This part closes a motor's rear, holds the rotor's floating bearing and carries the electronics. Heights are from the module's rear face.

- Housing: bore 88 up to its face at 21.5; eight M2 threads on 84, from 22.5 degrees.
- Bearing 35 x 47 x 7 at 23.5, pushed forward by a 90 N wave spring, 2.2 high.
- Spinning: rotor, bore 52, from 22.5; encoder disc, 55 wide, 17.3 to 19.8, on a 38.6 sleeve.
- Windings: diameters 64 to 75, down to 19.4. Their leads leave at radius 35.5, 24 to 50 degrees, with a 13.7 x 5 plug.
- Encoder board: underside at 15, 1.6 thick, 19 wide tab toward 184 degrees, two M2 screws 39.8 out and 6.2 to each side.
- Drive board: six M2 standoffs at radius 37; 59, 164, 212, 257.5, 282.5 and 327 degrees. Three 10 mm capacitors reach 16.2 at radius 33.6; 100, 121.5 and 149 degrees.
- Rear shell: bore 87, seats at 15, four M2.5 screws on 82 from 45 degrees, 2 mm dowel at radius 41.8, 38.5 degrees, pressed through this part and reaching into the housing too.

The bearing must run true to the housing within about 0.02.

Turned 6061 suits a part whose bearing seat and housing pilot must agree, and both are cut in one chucking. The pilot is 87.98 mm in the 88 mm bore. The bearing seat is 47.01 mm, so the outer ring can slide under its spring.

The bearing boss is 51 mm outside with a 2 mm wall. It stands inside the rotor's bore with 0.5 mm all round, which saves the length of a bearing behind the rotor. A lip of 40 mm bore carries the spring and clears the encoder's sleeve.

The rest is room taken from both faces. A trough down to 18.4 leaves 1 mm under the windings. Pockets up to 17 leave 0.8 mm over the capacitors. A recess 1.6 mm deep takes the encoder board's tab. The housing screws sit in notches open to the rim, with 2.3 mm under their heads. The lead slot is 6 mm wide, so the 5 mm plug passes already wired.

The model, in build123d:

```python
"""End cover. Centred by its pilot; holds the floating rear bearing with its spring, and carries the boards and the rear shell"""

import math
from build123d import *

BODY_D = 90
SEAM_Z = 17
EDGE, LEAD, BREAK = 0.5, 0.3, 0.2  # chamfers: the bearing seat's mouth, lead-ins, and the housing's mouth, above which the pilot starts
PILOT, SNUG = 0.02, 0.01  # play on the diameter of the pilot in the housing (js6 in H6) and of the bearing in its seat
FLOAT = 0.12  # play on the diameter in the rear shell's bore, which locates nothing
CLEAR = {2: 2.2, 2.5: 2.7, 3: 3.4, 4: 4.5}  # clearance holes of metric screws
REAR_BEARING, REAR_Z = (35, 47, 7), 23.5  # 6807
SPRING_HIGH = 2.2
REAR_TOP = REAR_Z + REAR_BEARING[2]
COVER_D, COVER_Z, COVER_TOP, SHELL_PILOT_D = 88, 15, 21.5, 87
COVER_ROOM_D, COVER_LIP_Z, COVER_BORE, COVER_CROWN_Z, COVER_BOSS_D = 57, 20.3, 40, 22, 51
TROUGH_IN, TROUGH_OUT, TROUGH_Z = 62, 76.6, 18.4  # takes the end windings
CAN_POCKET_R, CAN_POCKET_SIDE, CAN_POCKET_Z = 40.5, 10.5, 17  # over the link capacitors; its side is an angle
COVER_PCD = 84
COVER_SCREWS = 8
COVER_TURN = 22.5
COVER_SEAT_Z = 19.2
COVER_NOTCH_W = 4.6
LEAD_SLOT_R, LEAD_SLOT_W, LEAD_SLOT_FROM, LEAD_SLOT_TO = 35, 6, 24, 50  # wide enough for the phase plug
DOWEL_D = 2
DOWEL_R = 41.8
DOWEL_TURN = 38.5
SENSOR_BOARD_T = 1.6
SENSOR_TURN = 184
SENSOR_TAB_W = 19
RECESS_PLAY = 0.6
SENSOR_BOLTS = [(39.8, side * 6.2) for side in (-1, 1)]  # on the board, whose x axis points outward
SENSOR_BOARD_TOP = COVER_Z + SENSOR_BOARD_T
SHELL_PCD = 82
SHELL_TURN = 45
MILL_R = 3.5
MOUNT_R = 37
STANDOFF_TURNS = (59, 164, 212, 327)  # uneven, so that the board fits one way only
BACKING_TURNS = (257.5, 282.5)  # two more standoffs back the drive board where a thermal pad behind it presses it toward this part
LINK_TURNS = (100, 121.5, 149)


def polar(radius, angle):
    return radius * math.cos(math.radians(angle)), radius * math.sin(math.radians(angle))


def turned(angle, u, t=0):
    """The place that lies u outward along a direction and t to its left."""
    c, s = polar(1, angle)
    return u * c - t * s, u * s + t * c


def bolt_circle(pcd, count, turn=0):
    return [polar(pcd / 2, turn + 360 * k / count) for k in range(count)]


COVER_BOLTS = bolt_circle(COVER_PCD, COVER_SCREWS, COVER_TURN)
SHELL_BOLTS = bolt_circle(SHELL_PCD, 4, SHELL_TURN)
STANDOFFS = [polar(MOUNT_R, turn) for turn in STANDOFF_TURNS]
BACKINGS = [polar(MOUNT_R, turn) for turn in BACKING_TURNS]
SENSOR_THREADS = [turned(SENSOR_TURN, *bolt) for bolt in SENSOR_BOLTS]
DOWEL_AT = polar(DOWEL_R, DOWEL_TURN)


def chamfered(outline):
    """The corners (diameter, z) of a turned outline; a third number chamfers that corner."""
    corners = [Vector(d / 2, z) for d, z, *_ in outline]
    points = []
    for k, corner in enumerate(corners):
        if len(outline[k]) > 2:
            points += [corner + (other - corner).normalized() * outline[k][2] for other in (corners[k - 1], corners[(k + 1) % len(corners)])]
        else:
            points.append(corner)
    return [(2 * p.X, p.Y) for p in points]


def half_section(outline):
    with BuildSketch(Plane.XZ) as section:
        with BuildLine():
            Polyline(*[(d / 2, z) for d, z in chamfered(outline)], close=True)
        make_face()
    return section.sketch


def band(bore, outside, low, high, edge=0):
    """The half section of a plain ring."""
    corners = [(bore, low), (outside, low), (outside, high), (bore, high)]
    return half_section([(*corner, edge) for corner in corners] if edge else corners)


def sector(inner, outer, start, end, corner=0):
    with BuildSketch() as shape:
        with BuildLine():
            for radius in (inner, outer):
                CenterArc((0, 0), radius, start, end - start)
            for angle in (start, end):
                Line(polar(inner, angle), polar(outer, angle))
        make_face()
        if corner:
            fillet(shape.vertices(), corner)
    return shape.sketch


def at_height(points, z, flip=False):
    """Places on a face; flip: the face looks to the rear."""
    return [Location((x, y, z), (180 * flip, 0, 0)) for x, y in points]


COVER_OUTLINE = [
    (COVER_ROOM_D, COVER_Z, LEAD), (SHELL_PILOT_D - FLOAT, COVER_Z, LEAD), (SHELL_PILOT_D - FLOAT, SEAM_Z + BREAK), (COVER_D - PILOT, SEAM_Z + BREAK),
    (COVER_D - PILOT, COVER_TOP, LEAD), (TROUGH_IN + 1, COVER_TOP), (TROUGH_IN + 1, COVER_CROWN_Z), (COVER_BOSS_D, COVER_CROWN_Z),
    (COVER_BOSS_D, REAR_TOP, LEAD), (REAR_BEARING[1] + SNUG, REAR_TOP, EDGE), (REAR_BEARING[1] + SNUG, REAR_Z - SPRING_HIGH), (COVER_BORE, REAR_Z - SPRING_HIGH),
    (COVER_BORE, COVER_LIP_Z), (COVER_ROOM_D, COVER_LIP_Z)]


def arc_slot(radius, width, start, end):
    with BuildSketch() as slot:
        SlotArc(Edge.make_circle(radius, start_angle=start, end_angle=end), width)
    return slot.sketch


def can_pockets():
    """One pocket over two capacitors and one over the third, both open to the room in the middle."""
    return [sector(COVER_ROOM_D / 2 - MILL_R, CAN_POCKET_R, turns[0] - CAN_POCKET_SIDE, turns[-1] + CAN_POCKET_SIDE, MILL_R) for turns in (LINK_TURNS[:2], LINK_TURNS[2:])]


with BuildPart() as cover:
    revolve(half_section(COVER_OUTLINE), Axis.Z)
    revolve(band(TROUGH_IN, TROUGH_OUT, TROUGH_Z, COVER_CROWN_Z), Axis.Z, mode=Mode.SUBTRACT)
    for pocket in can_pockets():
        extrude(pocket, CAN_POCKET_Z, dir=(0, 0, 1), mode=Mode.SUBTRACT)
    Box(BODY_D, SENSOR_TAB_W + RECESS_PLAY, SENSOR_BOARD_TOP, rotation=(0, 0, SENSOR_TURN), align=(Align.MIN, Align.CENTER, Align.MIN), mode=Mode.SUBTRACT)
    with BuildSketch(Plane.XY.offset(COVER_Z)):
        with PolarLocations(COVER_PCD / 2 + COVER_NOTCH_W / 2, COVER_SCREWS, COVER_TURN):
            SlotCenterToCenter(COVER_NOTCH_W, COVER_NOTCH_W)
    extrude(amount=COVER_SEAT_Z - COVER_Z, mode=Mode.SUBTRACT)
    extrude(arc_slot(LEAD_SLOT_R, LEAD_SLOT_W, LEAD_SLOT_FROM, LEAD_SLOT_TO), REAR_TOP, dir=(0, 0, 1), mode=Mode.SUBTRACT)
    for points, d in ((COVER_BOLTS, CLEAR[2]), (SHELL_BOLTS, 2.5), (STANDOFFS + BACKINGS + SENSOR_THREADS, 2), ([DOWEL_AT], DOWEL_D)):
        with Locations(at_height(points, COVER_TOP)):
            Hole(d / 2)

result = cover.part
```
